In a robot's reducer, the output bearing and the toothed outer ring lie 15.5 mm apart in one bore. Something must keep that distance and pass on the clamping force.

- Housing bore: 81 mm, aluminium.
- Neighbours' faces: both steel or iron rings, flat, about 81 mm outside.
- Nine M4 screws on a 72 mm circle, 40° apart from 0°, pass from the bearing to the housing and pull 4 kN each. A 3 mm dowel passes at 100° on the same circle.
- Inside, a thin gear cup 43.7 mm across flexes as it turns. Keep 46 mm clear.
- Surroundings: gear grease, up to 70 °C.
- Quantity: 6,000 a year.

The screws' whole pull, 9 × 4 = 36 kN, goes through this piece. Loose sleeves on nine screws would be slow to fit, so it is one ring, turned from C45 tube and drilled. Steel expands like the screws and the rings on either side, so the clamping force hardly changes as the joint warms up.

It is 80.9 mm outside, which slides freely in the bore; the neighbours do the centring. The bore is 62 mm. That puts the screw circle near the middle of the section, with at least 2.2 mm of metal beside each 4.5 mm hole, and stays well clear of the flexing cup. The contact faces see about 36,000 / 1,750 = 21 MPa. The dowel hole is 3.1 mm, so the ring drops over the pin by hand. The rims have 0.5 mm chamfers.

CAD program (FreeCAD, mm):

```python
"""Large gear spacer."""

import FreeCAD as App
import Part
from FreeCAD import Vector
from math import cos, radians, sin

LEAD_IN = 0.5
KEY_PLAY = 0.1
CLEARANCE = {2: 2.4, 3: 3.4, 4: 4.5, 5: 5.5, 6: 6.6, 8: 9}
GEAR_PIN = 3

d = 87  # barrel
end = -55  # z of the barrel's output end
main = (15, 50, 11)  # bore, raceway and width of the crossed roller bearing; the centre tube's collar passes the bore
gear = (43.2, 6.5, 22)  # pitch diameter, tooth width and cup length of the strain wave set
gear_screws = (4, 35, 9, 72)  # thread, length, count, circle
gear_pin = 100  # angle of the dowel on that circle

gear_d = d - 6
main_z = end + 0.5
main_top = main_z + main[2]
deck = main_top + gear[2]
spline_z = deck - gear[1]


def polar(r, angle, z=0):
    return Vector(r * cos(radians(angle)), r * sin(radians(angle)), z)


def spaced(count, first=0):
    return [first + 360 * k / count for k in range(count)]


def gear_angles():
    """Between the housing's ribs."""
    return spaced(gear_screws[2])


def ring(outside, bore, low, high, edge):
    """A turned ring with all four edges chamfered."""
    ro, ri = outside / 2, bore / 2
    points = [
        (ri + edge, low), (ro - edge, low),
        (ro, low + edge), (ro, high - edge),
        (ro - edge, high), (ri + edge, high),
        (ri, high - edge), (ri, low + edge),
    ]
    points.append(points[0])
    half = Part.Face(Part.makePolygon([Vector(r, 0, z) for r, z in points]))
    return half.revolve(Vector(0, 0, 0), Vector(0, 0, 1), 360)


def holes(d, r, angles, low, high):
    return [Part.makeCylinder(d / 2, high - low + 2, polar(r, a, low - 1)) for a in angles]


def gear_holes(low, high):
    return (holes(CLEARANCE[gear_screws[0]], gear_screws[3] / 2, gear_angles(), low, high)
            + holes(GEAR_PIN + KEY_PLAY, gear_screws[3] / 2, [gear_pin], low, high))


spacer = ring(gear_d - 0.1, 2 * gear_screws[3] - gear_d - 1, main_top, spline_z, LEAD_IN)
spacer = spacer.cut(gear_holes(main_top, spline_z))

result = spacer
Part.show(result)
```
